- Closes the left end of a robot's open-topped chest box, 90 mm high, and lets two servo leads in, one of them from the moving arm beside it.
- Datum: the middle of the wall's lower outer edge.
- It sits in steps of the front and rear walls, each 9 mm wide; the steps' faces are 138 mm apart.
- The 12 mm floor is level with the datum and ends 6 mm inside the outer face.
- The shoulder's pitch axis is 31 mm in front of the datum and 10.5 mm below it.
- Each lead is flat, 3.9 x 1.3 mm, with a plug of 7.6 x 4.6 mm already fitted. Neither may chafe.
- Indoors; ten a year.

The steps fix most of this panel: 138 x 90 mm in 9 mm MDF, with a rebate 12 mm high and 3 mm deep for the floor. It is routed from the inner face.

What is left to choose is the way in for the leads. A bare MDF edge would rub them, so I size the hole for a push-in nylon bush: 14 mm in the board, 11 mm inside the bush. The second plug has to pass beside the first lead. Together they measure 7.6 x 5.9 mm, 9.6 mm across the diagonal, so they go through.

The hole lies 31 mm in front of the middle, in line with the pitch axis, and 50 mm up. That is well above the floor and leaves 33 mm of board over it.

CAD program (CadQuery, mm):

```python
"""Left end wall."""

import cadquery as cq

BOX_D = 150
BOX_H = 90
WALL_T = 9
FLOOR_T, REBATE = 12, 3
FLOOR_D = BOX_D - 2 * (WALL_T - REBATE)
LEAD_HOLE_D = 14
END_LEAD_HOLE = (-31, 50)  # x, minus toward the box's front, and height over the box's underside


def wall_panel(length):
    """A wall lying with its inner face up and its lower edge on the x axis, rebated for the floor."""
    rebate = (
        cq.Workplane("XY")
        .workplane(offset=WALL_T - REBATE)
        .box(length, FLOOR_T, REBATE, centered=(True, False, False))
    )
    return cq.Workplane("XY").box(length, BOX_H, WALL_T, centered=(True, False, False)).cut(rebate)


side = -1

result = (
    wall_panel(FLOOR_D)
    .faces(">Z")
    .workplane(origin=(0, 0, 0))
    .pushPoints([(-side * END_LEAD_HOLE[0], END_LEAD_HOLE[1])])
    .hole(LEAD_HOLE_D)
)
```
